Contact pin with its own screw terminal, for a 32 A industrial plug. Three go into each plug, so 150,000 a year.

Take the shoulder as datum. It rests on a plastic boss 10.4 mm across. Forward, the pin passes a 6.16 mm hole 7.5 mm long, whose mouth is countersunk to 6.8 mm at the boss's face, 0.4 mm deep, and enters a socket sleeve made for 6 mm pins; the tip must be 51.5 mm from datum. Behind, there is a hexagonal plastic chamber, 10.2 mm across flats and 26.15 mm long, which has to stop the pin turning. A slot 8.4 mm wide along one flat gives access to two M4 x 10 screws with flat points. A flexible core of 2.5 to 6 mm², stripped 16 mm, comes in from the rear, centred 1.5 mm off the pin's axis, away from the slot.

The screws are tightened at 1.2 N m. Plugging loads the pin with 37.5 N either way.

Hexagon bar of 10 mm across flats gives the head its shape without milling, so the pin is turned from it in free-cutting brass, then cross-drilled and tapped. The shank is 6 mm, 28 mm², which is 1.1 A/mm² at 32 A. Its nose is rounded at 2.2 mm radius to find the sleeve, and its root has a 0.4 mm fillet.

The head is 26 mm long. The core's bore is 4.5 mm across and 16.5 deep. Since it lies 1.5 mm off centre, there are 4.25 mm of brass on the screws' side, about six turns of M4; a centred bore would leave 2.75 mm, or four. The opposite wall is still 1.25 mm.

The two tapped holes are 8.5 mm apart, the inner one 4 mm short of the bore's full depth, so both screws press on a fully inserted core. Their mouths are countersunk so that the screws start easily.

The model, in CadQuery:

```python
"""Phase pin."""

from math import cos, radians, tan
import cadquery as cq

PHASE_D = 6
PHASE_L = 44
FLANGE_T = 3.5
BOSS_H = 4
HEAD_AF, HEAD_L = 10, 26
PIN_FLOOR_Z = BOSS_H + FLANGE_T
WIRE_D, WIRE_DEPTH, WIRE_OFFSET = 4.5, 16.5, 1.5  # for flexible cores of 2.5 to 6 mm2
SCREW_D = 4
SCREW_ZS = (-13.5, -22)
COUNTERSINK_D = 4.4
NOSE_R, ROOT_R, HEAD_CHAMFER = 2.2, 0.4, 1
PHASE_TIP_D = PHASE_D - 2 * NOSE_R


def turned(points):
    """A body of revolution from (radius, z) corners."""
    return cq.Workplane("XZ").polyline(points).close().revolve()


diameter = PHASE_D
length = PHASE_L
tip = PHASE_TIP_D

corner, end = HEAD_AF / 2 / cos(radians(30)), PIN_FLOOR_Z + length
head = (
    cq.Workplane("XY")
    .polygon(6, 2 * corner)
    .extrude(-HEAD_L)
    .intersect(turned([(0, 0), (corner + 1, 0), (corner + 1, HEAD_CHAMFER + 1 - HEAD_L), (corner - HEAD_CHAMFER, -HEAD_L), (0, -HEAD_L)]))
)

# Shank and nose
shank = (
    cq.Workplane("XZ")
    .moveTo(0, end)
    .lineTo(tip / 2, end)
    .tangentArcPoint((NOSE_R, -NOSE_R))
    .lineTo(diameter / 2, ROOT_R)
    .tangentArcPoint((ROOT_R, -ROOT_R))
    .lineTo(corner - 1, 0)
    .lineTo(corner - 1, -1)
    .lineTo(0, -1)
    .close()
    .revolve()
)

# Bore for the core and two tapped holes
point = WIRE_D / 2 / tan(radians(59))
bore = turned([(0, 0), (WIRE_D / 2, 0), (WIRE_D / 2, WIRE_DEPTH), (0, WIRE_DEPTH + point)])
pin = (
    head.union(shank)
    .cut(bore.translate((0, -WIRE_OFFSET, -HEAD_L)))
    .copyWorkplane(cq.Workplane("ZX", origin=(0, HEAD_AF / 2, 0)))
    .pushPoints([(z, 0) for z in SCREW_ZS])
    .cskHole(SCREW_D, COUNTERSINK_D, 90, depth=HEAD_AF / 2 + WIRE_OFFSET)
)

result = pin
```
